Two columns of a wafer robot's lift stand on a foot with their front faces in one plane, and the space between them needs closing from the front while the cylinder's two switches stay adjustable. From the middle between the columns and the foot's top, the columns have M3 threads at x ±46.5, heights 9 and 48, and the foot's front face continues their plane down to -8; the moving head comes down to height 67, and its front stands 1.5 mm ahead of that plane. The switches cover x ±15.75 and heights 2 to 38.5, at least 8 mm behind the plane, with clamp screws at x -11.5, height 15.5, and x 11.5, height 25; the cover bears no load, works in a coater track, and is needed 300 times a year.

A flat sheet does this job: it has to close the front, leave the switches in reach and keep clear of the head.

- **Making:** laser cut from 1.5 mm 5052-H32 and anodised black. It needs no bend, as columns and foot share one plane.
- **Thickness:** 1.5 mm brings its face flush with the head above.
- **Outline:** 100 × 74 mm, from the foot's underside to height 66. That hides the foot's edge under the columns and leaves 1 mm under the lowered head.
- **Window:** 41 × 46 mm, from height 2 to 48. It leaves 4.75 mm beside the switches' ears, so a driver reaches both clamp screws and the switches can be slid with the cover on. Its corners have a radius of 5 mm.
- **Screw holes:** four of 3.4 mm, which give the M3 screws 0.2 mm a side.

The model, in build123d:

```python
"""Front cover."""

from build123d import *

SIDES = (-1, 1)
CLEAR = {2.5: 2.9, 3: 3.4, 4: 4.5, 5: 5.5}
FOOT_T = 8
BODY_W = 100
SHEET = 1.5
COLUMN_H = 66
COVER_SCREWS = [(s * 46.5, z) for s in SIDES for z in (9, 48)]
LOWER_WINDOW, LOWER_WINDOW_Z, WINDOW_R = (41, 46), 25, 5
window = True

with BuildPart() as cover:
    with BuildSketch(Plane.XZ):
        with Locations((0, (COLUMN_H - FOOT_T) / 2)):
            RectangleRounded(BODY_W, COLUMN_H + FOOT_T, 1)
        with Locations(COVER_SCREWS):
            Circle(CLEAR[3] / 2, mode=Mode.SUBTRACT)
        if window:
            with Locations((0, LOWER_WINDOW_Z)):
                RectangleRounded(*LOWER_WINDOW, WINDOW_R, mode=Mode.SUBTRACT)
    extrude(amount=SHEET)

result = cover.part
```
